An arm swings on a fixed steel pin of 5.94 mm between two side plates, and something has to keep it in the middle. That is this part, one on each side of the arm, two a year.

From the end of the arm's bush to the inner face of the side plate is 10 mm on each side when the arm is centred. The bush is 8 mm in diameter and sits flush in a steel plate that turns with the arm. Nuts on that plate start 6.8 mm from the axis.

The arm may wander 0.5 mm to either side, no more, and must never bind: only a light spring drives it. Side loads are small. Nobody will lubricate it.

Binding is the thing to avoid, so the length leaves play: 9.6 mm in a 10 mm gap. The arm can then shift 0.4 mm either way, inside the 0.5 mm allowed.

Acetal slides dry on steel and bronze, which suits a joint that no one oils. The piece is drilled and parted off from 9 mm rod, then faced to length. That diameter covers the end of the bush and stays 2.3 mm clear of the nuts.

The bore is 6.2 mm, loose on the 5.94 mm pin, because the spacer locates the arm only endways and the bush does the rest. Chamfers of 0.3 mm on the outer edges take off any burr that could rub.

The model, in FreeCAD:

```python
"""Pivot spacer."""

import FreeCAD as App
import Part
from FreeCAD import Vector

BAR = 10
CROSS_L = 60
SHEET = 1.5
THICK_SHEET = 2
LEG_X = (CROSS_L + BAR) / 2
TOP_X = LEG_X - BAR - SHEET
PIVOT_SPACER_D, SPACER_SLIP, END_PLAY = 9, 6.2, 0.4  # spacers centre the arm, with this play on each side
LEAD_IN = 0.3
CLEVIS_W = 2 * TOP_X - BAR  # over both cheeks
PIN_L, BUSH_L = CLEVIS_W - 2 * THICK_SHEET, BAR + 2 * SHEET
PIVOT_SPACER_L = (PIN_L - BUSH_L) / 2 - END_PLAY

spacer = Part.makeCylinder(PIVOT_SPACER_D / 2, PIVOT_SPACER_L)
spacer = spacer.makeChamfer(LEAD_IN, [e for e in spacer.Edges if isinstance(e.Curve, Part.Circle)])
spacer = spacer.cut(Part.makeCylinder(SPACER_SLIP / 2, PIVOT_SPACER_L + 2, Vector(0, 0, -1)))

result = spacer
Part.show(result)
```
